The right wing of a drone has an upper and a lower skin, each 0.75 thick, which meet edge to edge along the leading edge. They need a backing there to be glued to. Measure from the leading edge at the wing's root face.
- The leading edge sweeps back 12° and is straight.
- Measured 20 behind the edge, the wing is about 37 high outside at the root and 33 at the tip, evenly tapered, with a round nose.
- A root rib fills the nose for the first 4 mm of span. The other ribs stop 21 behind the edge.
- At the far end a plug from the wing tip reaches in to 1,828 of span.
- Load: air pressure of about 500 Pa, and knocks in handling.
- Sun and rain; the joint must stay shut.
- 30 a year.

What the joint needs is a continuous lap behind both skins that follows a tapering, rounded nose. That is a long, open, thin shell, so I vacuum form it over a male tool and trim it. ASA matches the skins in my choice, bonds well and moves with them in heat; a metal strip would not.

It is 0.9 thick at the nose and thins to about 0.7 on the curves above and below. It lies 0.15 inside the skins at the nose and about 0.11 on those curves, which is the glue line. It reaches 20 behind the leading edge above and below. The nose's curve stiffens it, so it needs no ribs of its own.

The strip is about 1,853 long. Its ends are cut square to the leading edge. Because of the sweep, the inner end's rear corners come nearest the root rib; starting 10 out along the edge leaves them 1.6 clear. The outer end stops 6 short of the tip's plug.

CAD program (build123d, mm):

```python
"""Right nose strip."""

import functools
import math
from build123d import *

def cos(degrees):
    return math.cos(math.radians(degrees))


def tan(degrees):
    return math.tan(math.radians(degrees))


NOSE_STRIP_T = 0.9
ROOT_X = 190
PANEL_END = 2030
ROOT_LE, ROOT_CHORD, LE_SWEEP, TE_SWEEP = -280, 460, 12, 7
ROOT_CREST, TIP_CREST, BELLY, PEAK = 51, 32, 15, 0.3  # the section is flat below; its crest lies at this share of the chord
SKIN, WING_BOND = 0.75, 0.15
JOINER_RIB_T = 4
SPAR_END = 2012
NOSE_LAP = 20
ELEVON_CHORD = 80
SKIN_LIP = 7


def block(x0, x1, y0, y1, z0, z1):
    return Solid.make_box(x1 - x0, y1 - y0, z1 - z0, Plane((x0, y0, z0)))


def outline(curves):
    """A face from lines (two points) and Bezier curves (four); the gaps between them are closed straight."""
    edges = []
    for curve, following in zip(curves, curves[1:] + curves[:1]):
        edges.append(Edge.make_line(*curve) if len(curve) == 2 else Edge.make_bezier(*curve))
        if math.dist(curve[-1], following[0]) > 1e-6:
            edges.append(Edge.make_line(curve[-1], following[0]))
    return Face(Wire(edges))


NOSE = Pos(ROOT_X, ROOT_LE, 0) * Rot(0, 0, LE_SWEEP)  # in the wing: X along the leading edge
WING_TAIL = (ELEVON_CHORD + SKIN_LIP) / cos(TE_SWEEP)  # of the chord, behind the skins
NOSE_STRIP = (JOINER_RIB_T + 6, (SPAR_END - ROOT_X) / cos(LE_SWEEP))  # its ends, along the leading edge


def leading_edge(x):
    return ROOT_LE + (x - ROOT_X) * tan(LE_SWEEP)


def chord_at(x):
    return ROOT_CHORD - (x - ROOT_X) * (tan(LE_SWEEP) - tan(TE_SWEEP))


def crest_at(x):
    return ROOT_CREST + (TIP_CREST - ROOT_CREST) * (x - ROOT_X) / (PANEL_END - ROOT_X)


def foil(nose, chord, crest, belly, rear, tail, wall=0):
    """The curves of a section, or of the face that lies wall inside it: over the back to the nose, then along the belly."""
    peak, back, top, low, edge = nose + PEAK * chord, nose + chord - tail, crest - wall, wall - belly, rear - wall
    flat = nose + 0.18 * chord
    return [[(back, edge), (0.7 * back + 0.3 * peak, (2 * edge + top) / 3), (0.4 * back + 0.6 * peak, top), (peak, top)],
            [(peak, top), (nose + 0.12 * chord, top), (nose + wall, 0.5 * top), (nose + wall, 0)],
            [(nose + wall, 0), (nose + wall, 0.6 * low), (nose + 0.06 * chord, low), (flat, low)],
            [(flat, low), (back, -edge)]]


def whole_foil(nose, chord, crest, belly, rear, tail, wall=0):
    """A section with its trailing wedge; a room ends where the wedge gets too thin."""
    end, half = (nose + chord - 0.4 * tail, 0.4 * rear + 0.3 - wall) if wall else (nose + chord, 0.5)
    return outline(foil(nose, chord, crest, belly, rear, tail, wall) + [[(end, -half), (end, half)]])


def wing_section(x):
    return leading_edge(x), chord_at(x), crest_at(x), BELLY, BELLY, WING_TAIL


def wing_loft(start, end, wall=0):
    return Solid.make_loft([(Plane.YZ.offset(x) * whole_foil(*wing_section(x), wall)).outer_wire() for x in (start, end)], ruled=True)


STRIP_WALL = SKIN + WING_BOND


@functools.cache
def make_right_nose_strip():  # both skins are bonded onto it; drawn along the leading edge
    with BuildPart() as strip:
        add(NOSE.inverse() * wing_loft(ROOT_X, PANEL_END, STRIP_WALL))
        add(block(*NOSE_STRIP, -1, NOSE_LAP, -50, 50), mode=Mode.INTERSECT)
        add(NOSE.inverse() * wing_loft(ROOT_X, PANEL_END, STRIP_WALL + NOSE_STRIP_T), mode=Mode.SUBTRACT)
    return strip.part


result = make_right_nose_strip()
```
